A pneumatic rotary table needs its turning face, which carries the tooling. Heights are measured from the load face, and angles from one M5 thread, anticlockwise as seen from the lever.

- Tooling side: register 52 h9, recess 30 H9 and 4 deep, eight M5 threads 10 deep on a 43 circle, a 4 H9 slot on that circle at 22.5°.
- Bearings: bore 30, inner rings 34 outside, from 14.4 to 28.4. A loose 4 mm spacer ring follows, then a stop lever seated at 32.4, which must clamp the rings.
- The lever has a 23.97 mm spigot reaching forward to 28.2. Three M4 × 30 screws at 8 mm radius, at 45°, 165° and 285°, enter from the load side and end at 42.6. Three 4 × 14 mm spring pins share that radius, at 105°, 225° and 345°, and carry 33 N m.
- A fixed collar, bored 50 and with an index line on its outside, begins at 11; a fixed ring, bored 34.8, begins at 12.3.
- Loads: 80 N axial, 60 N radial, 2.9 N m tilt.
- The angle must be readable to 5°. Make 1,500 a year.

Nearly every interface is round, so the table is turned from 6061 bar, with holes, slot and scale added on the mill.

The rim is 52.5 mm across and 10.5 high. Behind it a 49 mm back runs on to 12.0, inside the collar with 0.5 mm of gap. That keeps coarse dirt out, though not dust or coolant, and closes the M5 holes, whose 11.2 mm depth leaves 0.8 mm. Their bottoms must be milled flat, since a 4.2 mm drill at full width to that depth would break through with its 1.3 mm point. The threads are milled too, as only 1.2 mm is left below them for a tap's lead.

A 33.6 mm shoulder bears on the inner rings only. The hub stops at 30.2, 2.2 mm short of the lever's seat, so the screws clamp the rings and not the hub. A 24 mm socket centres the spigot.

Each pin takes 33,000 / (3 × 8) = 1.4 kN. Sunk 7.5 mm, it presses on the aluminium at about 1,400 / (4 × 7.5) = 47 MPa. The screw heads lie below the recess floor.

Ticks are engraved every 2°, with a longer one every 10°. Anodising resists wear from changing tools.

CAD program (build123d, mm):

```python
"""Table."""

import math
from build123d import *

M5 = (5, 0.8)
M4_CLEAR = 4.5
EDGE = 0.3
LEAD_IN = 0.5
SLIP = 0.04
TABLE_D, TABLE_H, TABLE_GAP = 52.5, 10.5, 0.5
TABLE_REGISTER_D, TABLE_REGISTER_H, TABLE_EDGE = 52, 4.5, 1  # h9
RECESS_D, RECESS_H = 30, 4  # H9 centring recess
LOAD_R, LOAD_HOLES, LOAD_DEPTH, LOAD_DRILL = 21.5, 8, 10, 11.2  # blind M5 load threads
BACK_D, BACK_H = 49, 12  # the table's back closes those threads, and runs in the collar as a labyrinth
TABLE_SLOT_ANGLE, TABLE_SLOT_DEPTH = 22.5, 5
TICKS, LONG_TICK_EVERY, TICK_H, LONG_TICK_H = 180, 5, 2.2, 3.3
TICK_D, TICK_DEPTH, LONG_TICK_DEPTH = 1, 0.08, 0.15
SHOULDER_D = 33.6  # shoulder and spacer ring bear on the inner rings only
SOCKET_D, SOCKET_H = 24, 2.5  # centres the lever in the hub
GUIDE_H, CLAMP_GAP = 4, 2.2  # a low hub leaves room to engrave the scale
TABLE_SCREW_R, TABLE_SCREW_ANGLES, TABLE_PIN_ANGLES = 8, (45, 165, 285), (105, 225, 345)
TABLE_SCREW_L, TABLE_SCREW_SHORT, TABLE_CBORE_D = 30, 0.3, 7.5
TABLE_PIN_D = 4
TABLE_PIN_IN = 7.5
PIN_D = 4
PIN_SLOT_L = 6
DUPLEX_BORE = 30
DUPLEX_W = 7
DUPLEX_AT = 3.4
LEVER_WEB_H = 6
LEVER_RETAINER_T = 4.5
Z_BODY = TABLE_H + TABLE_GAP
Z_DUPLEX = Z_BODY + DUPLEX_AT
Z_GUIDE = Z_DUPLEX + 2 * DUPLEX_W
Z_LEVER = Z_GUIDE + GUIDE_H
GUIDE_PILOT_R = (DUPLEX_BORE - SLIP) / 2
HUB_TOP = Z_LEVER - CLAMP_GAP  # stops short, so that the screws clamp the inner rings
SOCKET_FLOOR = HUB_TOP - SOCKET_H
TABLE_SCREW_SEAT = Z_LEVER + LEVER_WEB_H + LEVER_RETAINER_T - TABLE_SCREW_SHORT - TABLE_SCREW_L


def polar(r, angle):
    return r * math.cos(math.radians(angle)), r * math.sin(math.radians(angle))


def ring_of(r, angles):
    return [polar(r, a) for a in angles]


def underside(z):
    """The level plane that looks down; its second axis is -y."""
    return Plane((0, 0, z), (1, 0, 0), (0, 0, -1))


def section(points):
    """Half an axial section, as (radius, z), to be revolved about z."""
    with BuildSketch(Plane.XZ) as half:
        Polygon(*points, align=None)
    return half.sketch


def drill_depth(thread, depth):
    """By default the tap drill goes three pitches past the thread; the M5 holes here stop at LOAD_DRILL instead."""
    return depth + 3 * thread[1]


def tapped(thread, depth, blind=True, sink=EDGE):
    """A tapped hole at each current location."""
    d, pitch = thread
    CounterSinkHole(d / 2, d / 2 + sink, depth, 90)
    if blind:
        Hole((d - pitch) / 2, drill_depth(thread, depth))


TABLE_SCREWS = ring_of(TABLE_SCREW_R, TABLE_SCREW_ANGLES)
TABLE_PINS = ring_of(TABLE_SCREW_R, TABLE_PIN_ANGLES)
TABLE_RECESS = [(RECESS_D / 2 + LEAD_IN, 0), (RECESS_D / 2, LEAD_IN), (RECESS_D / 2, RECESS_H)]
TABLE_RIM = [
    (TABLE_REGISTER_D / 2 - TABLE_EDGE, 0), (TABLE_REGISTER_D / 2, TABLE_EDGE), (TABLE_REGISTER_D / 2, TABLE_REGISTER_H),
    (TABLE_D / 2, TABLE_REGISTER_H + 0.5), (TABLE_D / 2, TABLE_H),
]
TABLE_HUB = [
    (GUIDE_PILOT_R - LEAD_IN, HUB_TOP), (GUIDE_PILOT_R, HUB_TOP - LEAD_IN), (GUIDE_PILOT_R, Z_GUIDE - EDGE),
    (DUPLEX_BORE / 2, Z_GUIDE - 2 * EDGE), (DUPLEX_BORE / 2, Z_DUPLEX), (SHOULDER_D / 2, Z_DUPLEX), (SHOULDER_D / 2, BACK_H),
    (BACK_D / 2 - EDGE, BACK_H), (BACK_D / 2, BACK_H - EDGE), (BACK_D / 2, TABLE_H),
]
TABLE_SOCKET = [(SOCKET_D / 2 + EDGE, HUB_TOP), (SOCKET_D / 2, HUB_TOP - EDGE), (SOCKET_D / 2, SOCKET_FLOOR)]

with BuildPart() as table:
    revolve(section([(0, RECESS_H), *TABLE_RECESS[::-1], *TABLE_RIM, *TABLE_HUB[::-1], *TABLE_SOCKET, (0, SOCKET_FLOOR)]), Axis.Z)
    with Locations(underside(0)), PolarLocations(LOAD_R, LOAD_HOLES):
        tapped(M5, LOAD_DEPTH, blind=False)
        Hole((M5[0] - M5[1]) / 2, LOAD_DRILL)
    with BuildSketch():
        with PolarLocations(LOAD_R, 1, TABLE_SLOT_ANGLE):
            SlotOverall(PIN_SLOT_L, PIN_D)
    extrude(amount=TABLE_SLOT_DEPTH, mode=Mode.SUBTRACT)
    with Locations(*TABLE_SCREWS):
        Hole(M4_CLEAR / 2)
        Hole(TABLE_CBORE_D / 2, TABLE_SCREW_SEAT)
    with Locations(Plane.XY.offset(SOCKET_FLOOR)), Locations(*TABLE_PINS):
        CounterSinkHole(TABLE_PIN_D / 2, TABLE_PIN_D / 2 + EDGE, TABLE_PIN_IN, 90)
    for count, height, depth in ((TICKS, TICK_H, TICK_DEPTH), (TICKS // LONG_TICK_EVERY, LONG_TICK_H, LONG_TICK_DEPTH)):
        with Locations(Plane.XY.offset(TABLE_H)), PolarLocations((TABLE_D + TICK_D) / 2 - depth, count):
            Hole(TICK_D / 2, height)

result = table.part
```
